- Two of these hang a removable salt-water cell on a toy robot's back. Each is also one electrical pole of the cell.
- Measure from the outer face of the robot's back, along the stud.
- Robot side: a wall 2 mm thick with a keyhole, 7 mm round above and a 3.3 mm slot 6.5 mm below. Behind the wall a sprung leaf rubs on the stud's end as the cell drops into place.
- Cell side: a plastic cover with a 2.96 mm hole, from 0.3 to 4.4 mm out. A sprung tab inside the cell touches the stud 5 mm out.
- Load: the full cell weighs up to 0.2 kg, so 1 N each. Allow 10 N for rough hands.
- Splashes of salt water. 200,000 a year.

It carries current and gets splashed with salt water, so plated steel would soon rust at the rubbing contact. I take 304 stainless, headed from wire: a pin with a head is what that process makes fastest.

The shank is 3 mm, a press fit of 0.04 mm in the cover and 0.3 mm free in the slot. It is 7 mm long under the head: 2 mm through the robot's wall and 5 mm on to the tab. A 0.3 mm chamfer starts it in the hole.

The head is 6.4 mm across, so it passes the 7 mm hole and overlaps the slot by about 1.5 mm each side. It is 1.4 mm high, and its crown is rounded by 0.9 mm so the leaf rides up without catching. With 10 N acting 1.3 mm from the cover, the shank bends at 10 × 1.3 / 2.65 = 5 MPa, so strength decides nothing here.

CAD program (CadQuery, mm):

```python
"""Cell stud. Hangs the cell on the back, and is one of its poles.

z = 0 is the underside of the head, 2 mm inside the outer face of the robot's back; z points into the robot.
"""

import cadquery as cq

STUD_D = 3
STUD_LENGTH = 7
STUD_HEAD = (6.4, 1.4)

head = (
    cq.Workplane("XY")
    .circle(STUD_HEAD[0] / 2)
    .extrude(STUD_HEAD[1])
    .faces("<Z").edges().fillet(0.3)
    .faces(">Z").edges().fillet(0.9)
)

stud = (
    cq.Workplane("XY")
    .circle(STUD_D / 2)
    .extrude(-STUD_LENGTH)
    .faces("<Z").edges().chamfer(0.3)
    .union(head)
)

result = stud
```
